The front of a drone's tilting camera head has to hold three cameras and their windows and keep rain out. From the tilt axis, the head's shell ends 10 mm forward in an opening with cut corners, 41 mm wide and 48 mm high over its 1.6 mm wall; it has screw bosses 15.5 mm to each side and 1.5 mm up. Two day cameras with 11 mm barrels sit 8.5 mm to each side and 12.5 mm up, and a thermal camera with a 19 mm barrel sits 9 mm down in the middle. Their noses are 16.5 mm forward. Windows are 1 mm thick and as wide as the barrels. The head tilts from 20 degrees up to 90 down, with end stops 5 degrees beyond, past a wall 24.5 mm behind the axis that is hollowed to a radius of 26.5 mm for the shell. 120 a year.

Three stepped openings in a tapering shell suit printing at this number, so it is PA12, painted.

The face lies 19 mm ahead of the axis, 9 mm in front of the shell's edge, and the flanks run from it to the shell's outline. Its lower edge is 23 mm below the axis. Looking straight down, that edge swings to 23 mm behind it and clears a wall at 24.5 mm by 1.5 mm; the underside widens to 24 mm at the shell, and there clears it by only 0.5 mm. At the end stop, 5 degrees further, the underside reaches 24.7 mm beside the hollow: it would strike that wall by 0.2 mm before the stop takes hold. So the wall's designer is asked to set it back 1 mm, to 25.5 mm behind the axis, which leaves 0.7 mm at the stop. The model draws only the plate, which is shaped for the wall there.

Each window drops in from the front onto a ledge 0.5 mm thick, and the camera's nose meets the ledge from behind. Collars 7 mm deep from the face guide the barrels. Seats have 0.3 mm of play, which adhesive fills and seals.

The front is 3.5 mm thick to hold these steps; the flanks thin to about 1.6 mm. Two counterbored 2.4 mm holes take the screws into the shell. Screws alone would let rain creep in at the joint with the shell and past their heads, so a 1 mm bead of silicone sealant goes round the rim and both screw bosses before the plate is screwed on. It is a neutral-cure grade, which gives off no acid to corrode the cameras' boards, and what squeezes out is wiped flush. Low raised rims frame the windows.

The model, in CadQuery:

```python
"""Lens plate. Its face is z = 0, and z runs into the head."""

import math
import cadquery as cq

PRINT_FIT = 0.3  # play of a printed seat
HEAD_R, HEAD_HALF, HEAD_BEVEL, HEAD_SPLIT, HEAD_FACE, HEAD_WALL = 26, 20.5, 4, -10, -19, 1.6
FACE_OUTLINE = [(14, 22), (18.5, 17), (18.5, -5), (10, -23)]  # at the end stop, the underside needs the wall 25.5 behind the tilt axis
DAY, DAY_D, THERMAL_Z, THERMAL_D = (8.5, 12.5), 11, -9, 19
HEAD_SCREW = (15.5, 1.5)
DAY_BEZEL, THERMAL_BEZEL, BEZEL_H, BEZEL_HOLES = 15.5, 27, 0.5, (1.2, 24.2)  # holes: diameter, circle


def both(half):
    return (-half, half)


def rod(points, d, z0, z1):
    return cq.Workplane("XY", origin=(0, 0, z0)).pushPoints(points).circle(d / 2).extrude(z1 - z0)


def taper(x, y, d0, z0, d1, z1):
    """A countersink or lead-in, from z0 up to z1."""
    return cq.Workplane(obj=cq.Solid.makeCone(d0 / 2, d1 / 2, z1 - z0, cq.Vector(x, y, z0)))


def mirrored(half):
    return [*half, *((-x, y) for x, y in reversed(half))]


def outline(points, z=0, inset=0):
    sketch = cq.Workplane("XY", origin=(0, 0, z)).polyline(points).close()
    if inset:
        sketch = sketch.offset2D(-inset, "intersection")
    return sketch.val()


def loft(*wires):
    return cq.Workplane(obj=cq.Solid.makeLoft(list(wires)))


depth = HEAD_SPLIT - HEAD_FACE
high, low = (math.sqrt(r * r - HEAD_SPLIT ** 2) for r in (HEAD_R, HEAD_R - HEAD_BEVEL))
rim = [(HEAD_HALF - HEAD_BEVEL, high), (HEAD_HALF, low), (HEAD_HALF, -low), (HEAD_HALF - HEAD_BEVEL, -high)]
eyes = [(-DAY[0], DAY[1], DAY_D, DAY_BEZEL), (*DAY, DAY_D, DAY_BEZEL), (0, THERMAL_Z, THERMAL_D, THERMAL_BEZEL)]

plate = loft(outline(mirrored(FACE_OUTLINE)), outline(mirrored(rim), depth))
plate = plate.cut(loft(outline(mirrored(FACE_OUTLINE), 3.5, 1.2), outline(mirrored(rim), depth, HEAD_WALL)))

for x, y, d, bezel in eyes:
    at = [(x, y)]
    plate = (
        plate.union(rod(at, bezel, -BEZEL_H, 0))
        .union(rod(at, d + 2.4, 3, 7))
        .cut(rod(at, d + PRINT_FIT, 2.5, 7))
        .cut(rod(at, d - 2, 0, 2.5))
        .cut(rod(at, d + PRINT_FIT, 0, 2))
        .cut(taper(x, y, d + 2.5, -BEZEL_H, d + PRINT_FIT, 1))
    )

plate = plate.cut(
    cq.Workplane("XY", origin=(0, THERMAL_Z, -BEZEL_H))
    .polarArray(BEZEL_HOLES[1] / 2, 45, 360, 4)
    .circle(BEZEL_HOLES[0] / 2)
    .extrude(2 * BEZEL_H)
)

screws = [(x, HEAD_SCREW[1]) for x in both(HEAD_SCREW[0])]
plate = (
    plate.union(rod(screws, 5.2, 3, depth))  # a bead of silicone seals its end, and the rim, to the shell
    .cut(rod(screws, 2.4, 0, depth))
    .cut(rod(screws, 4.4, 0, 1.4))
)

result = plate
```
